A 0.44 kg gearmotor hangs its shaft down toward a plate and drives a belt; it needs a support. Datum is the shaft's axis at the plate's face. The 8 mm shaft stands 24 mm out of the motor's face and must end level with the pulley's underside, 11 mm above the plate; the pulley is 36 mm across up to 26 mm, and its 20 mm hub reaches up to 31 mm. The motor's face has four M3 threads on a 28 mm square. Two M4 threads in the plate lie at y = -51, x = -5 and x = 85; on a second, mirrored plate they lie at x = 5 and x = -85. The belt pulls mainly toward +y with about 150 N, 18 mm above the plate, and must be tensioned. The motor's lead comes out of its underside 80 mm from the shaft, on the side of the farther M4 thread, and has to get down to the plate. Outdoors, 400 a year, one for each plate.

The shaft's length puts the motor's face 35 mm above the plate. A Z of 3 mm sheet reaches it with two bends: a foot, an upright and a shelf. The shelf's underside is at 32 mm, 1 mm over the pulley's hub, the heads of the motor's M3 screws hang 3 mm above its rim, and the upright stands 14 mm clear of the pulley's rim.

The two plates are mirror images, but one bracket suits both. It is 130 mm wide and has the motor's hole pattern at both ends, 80 mm apart. The motor uses one 12.5 mm hole for its shaft, and the lead goes down through the other.

The foot has two slots along y, which give 4 mm of travel for belt tension.

At the foot's bend the belt's pull gives about 150 x 17 = 2,550 N mm. Over 130 x 3 mm that is 13 MPa.

5052 folds well at an inside radius of 3 mm. The bracket is laser-cut, folded and powder coated.

The part in CadQuery (millimetres):

```python
"""Motor bracket. The origin lies midway between the two hole patterns, 40 mm from the shaft's axis, and 14 mm above the plate's face."""

import cadquery as cq

PLATE_T = 6
LEAF_T = 2
LEAF_Z = (-22, 6)
BED_Z = LEAF_Z[0] + LEAF_T + PLATE_T
BRACKET_W, BRACKET_T, BRACKET_Z, BRACKET_Y, BRACKET_FEET = 130, 3, 21, (-60, -32, 24), [(-45, -51), (45, -51)]
BRACKET_OFF = 40  # it has the motor's holes at both ends, and so suits both plates
MOTOR_HOLES = [(x, y) for x in (-14, 14) for y in (-14, 14)]
CLEAR = {3: 3.4, 4: 4.5, 5: 5.5, 6: 6.6, 8: 9}


def edge_at(y, z):
    """The bend's edge along x, by its middle."""
    return cq.selectors.NearestToPointSelector((0, y, z))


toe, web, tip = BRACKET_Y
under = BRACKET_Z - BRACKET_T
back = web - BRACKET_T
bed_top = BED_Z + BRACKET_T

bracket = (
    cq.Workplane("YZ")
    .polyline([
        (toe, BED_Z), (web, BED_Z), (web, under), (tip, under),
        (tip, BRACKET_Z), (back, BRACKET_Z), (back, bed_top), (toe, bed_top),
    ])
    .close()
    .extrude(BRACKET_W / 2, both=True)
)

# inside and outside of the two bends
bracket = bracket.edges(edge_at(back, bed_top) + edge_at(web, under)).fillet(BRACKET_T)
bracket = bracket.edges(edge_at(web, BED_Z) + edge_at(back, BRACKET_Z)).fillet(2 * BRACKET_T)

feet = (
    cq.Workplane("XY", origin=(0, 0, BED_Z))
    .pushPoints(BRACKET_FEET)
    .slot2D(CLEAR[4] + 4, CLEAR[4], 90)
    .extrude(BRACKET_T)
)
bracket = bracket.cut(feet)  # they set the motor's belt

top = cq.Workplane("XY", origin=(0, 0, under))
screws = (
    top.pushPoints([(s * BRACKET_OFF + x, y) for s in (-1, 1) for x, y in MOTOR_HOLES])
    .circle(CLEAR[3] / 2)
    .extrude(BRACKET_T)
)
bores = (
    top.pushPoints([(s * BRACKET_OFF, 0) for s in (-1, 1)])
    .circle(12.5 / 2)
    .extrude(BRACKET_T)
)
bracket = bracket.cut(screws).cut(bores)  # one bore for the shaft, one for the lead

result = bracket
```
